- This part closes the front of a bench furnace between the lifting door and the sloping control panel. It must come off toward the user, to free the controller.
- Datum: x from the centre, y from the front, z from the bench.
- Casing walls: two level seats at z 181, x ±129 to ±146, y 10 to 70; fixing points x ±137, y 58.
- Front frame: front face y 75, lower edge z 183.
- Front posts: faces at x ±153.5.
- Door, shut: front face y 0, lower edge z 190. It draws its cooling air from below and opens forward and up.
- Control panel: upper edge at y 23.8, z 138.8, leaning back 12°, with ribs that stand 1 mm above it.
- Load: a hand that wipes it. The door above is warm.
- 1,500 a year.

The rail bridges 307 mm between the posts and rests only at its ends. Three faces bent from one strip of 1 mm stainless 304 make a channel that is stiff over that length.

The top face lies on the walls' seats and runs back to y 74, 1 mm short of the front frame. Its upper side is at z 182, so 8 mm stays open under the door for cooling air. The front face stands at y 1 and drops 31 mm. From there a lip slopes back and down to y 23, z 140, about 1 mm from the ribs on the control panel's upper edge, so only a narrow gap stays open above the panel.

The rail is 306 mm long, which leaves 0.5 mm at each post, so it slides out to the front without scraping them. Two screws in 4.5 mm holes hold it from above. They are reached with the door up, and nothing else has to come off first.

The part in build123d (millimetres):

```python
"""Cross rail."""

from build123d import *

SHEET = 1
POST_X = 153.5
BAY_X = POST_X - 0.5  # half width of what lies between the posts
RAIL_TOP, RAIL_BOTTOM, RAIL_LIP = 182, 151, (23, 140)
CLEAR = 4.5
FRAME_Y = 76
Z = Vector(0, 0, 1)
SIDES = (-1, 1)
CUT = Mode.SUBTRACT


def facing(way, *points):
    """Places whose z axis points along way."""
    return [Plane(p, z_dir=way).location for p in points]


RAIL_SCREWS = facing(Z, *[(s * 137, 58, RAIL_TOP) for s in SIDES])


def folded(plane, outline, span, t=SHEET, r=None):
    """Sheet that lies left of the outline, bent to an inner radius r, over a span along the plane's axis."""
    r, points = r or t, [Vector(p) for p in outline]
    ways = [(b - a).normalized() for a, b in zip(points, points[1:])]
    turns = list(zip(ways[:1] + ways, ways + ways[-1:]))
    inner = [p + Z.cross(a + b) * (t / (1 + a.dot(b))) for p, (a, b) in zip(points, turns)]
    start, end = (s * sum(plane.z_dir) for s in span)
    with BuildPart() as strip:
        with BuildSketch(plane.offset(start)) as section:
            Polygon(*points, *inner[::-1], align=None)
            for p, q, (a, b) in list(zip(points, inner, turns))[1:-1]:
                for corner, radius in zip((p, q), (r + t, r) if a.cross(b).Z > 0 else (r, r + t)):
                    fillet(section.vertices().sort_by_distance(corner)[0], radius)
        extrude(amount=end - start)
    return strip.part


def holes(places, d, depth=10):
    with Locations(*places):
        Cylinder(d / 2, depth, mode=CUT)


with BuildPart() as rail:
    add(folded(Plane.YZ, [(FRAME_Y - 2, RAIL_TOP), (1, RAIL_TOP), (1, RAIL_BOTTOM), RAIL_LIP], (-BAY_X, BAY_X)))
    holes(RAIL_SCREWS, CLEAR)

result = rail.part
```
